A microscope's coarse focus knob is braked by a wave washer, which a threaded ring squeezes. This part lies between ring and wave washer, so that the turning knob can't drag the ring round and change the setting.

- Slide along a fixed sleeve with an M16 x 1 male thread. The sleeve has one keyway, 3 mm wide, with its floor 7 mm from the axis.
- Lie in the ring's recess, 31 mm in diameter.
- Support a wave washer of 16.2 mm bore and 30 mm diameter over its whole face.
- Leave that washer 1.4 mm of the 2.4 mm between the recess's floor and the knob.
- Withstand 90 N of thrust and the drag it causes, at a friction of 0.1 on a mean radius of 11.6 mm.
- Greased, indoors, 5 to 40 °C.
- Yearly need: 20,000.

The drag to be stopped is 90 x 0.1 x 11.6 = 104 N mm. A single tab in the sleeve's keyway takes it: at a radius of 7.6 mm that is 14 N, and across the tab's root 14/(2.8 x 1) = 5 MPa. One tab is therefore plenty.

The washer is 1 mm thick, which is what the gap leaves beside the wave washer. Its diameter of 30.4 mm backs the wave washer to its edge and keeps 0.3 mm from the recess's wall all round.

The hole is 16.2 mm across and passes over the thread. The tab is 2.8 mm wide and ends 7.15 mm from the centre, so it has 0.1 mm on each side and 0.15 mm under it. It slides freely when the ring is reset, yet hardly turns.

The hole is a circle, broken only by the tab, so it ends where the wave washer's bore does and backs that washer to its inner edge. A square hole of the same width, its corners rounded to 6.6 mm beside the tab, would reach 8.7 mm from the centre there and leave up to 0.6 mm of that edge unsupported.

A flat outline with one hole is pierced and blanked from sheet. Stainless steel needs no plating afterwards.

CAD program (build123d, mm):

```python
"""Tab washer. z is the sleeve's axis; the floor of the ring's recess is at z = 22.5."""

from math import radians, tan
from build123d import *

CUT = Mode.SUBTRACT
TAB_WASHER = (30.4, 22.5, 23.5)
HOLE_D = 16.2  # as the wave washer's bore
TAB = [(7.15, -1.4), (9, -1.4), (9, 1.4), (7.15, 1.4)]  # its outer end lies inside the washer


def outline(points):
    """A face within corners (u, v) or rounded corners (u, v, radius)."""
    with BuildSketch() as sketch:
        turning = sum(a[0] * b[1] - a[1] * b[0] for a, b in zip(points, points[1:] + points[:1]))
        Polygon(*[p[:2] for p in (points if turning > 0 else points[::-1])], align=None)
        for u, v, r in (p for p in points if len(p) == 3 and p[2]):
            fillet(sketch.vertices().sort_by_distance((u, v, 0))[0], r)
    return sketch.face()


def prism(points, start, end, plane=Plane.XY, draft=0):
    """An outline extruded from start to end; it narrows by draft."""
    with BuildPart() as part:
        with BuildSketch():
            add(outline(points))
        extrude(amount=abs(end - start), taper=draft)
    return (part.part if end > start else part.part.mirror(Plane.XY)).moved(plane.offset(start).location)


def revolved(points):
    with BuildPart() as part:
        with BuildSketch(Plane.XZ):
            add(outline(points))
        revolve(axis=Axis.Z)
    return part.part


def rod(d, start, end, at=(0, 0), draft=0):
    """A cylinder along z, or a cone that narrows from start by draft."""
    return revolved([(0, start), (d / 2, start), (d / 2 - abs(end - start) * tan(radians(draft)), end), (0, end)]).moved(Pos(*at))


with BuildPart() as part:
    add(rod(*TAB_WASHER))
    add(rod(HOLE_D, *TAB_WASHER[1:]), mode=CUT)
    add(prism(TAB, *TAB_WASHER[1:]))

result = part.part
```
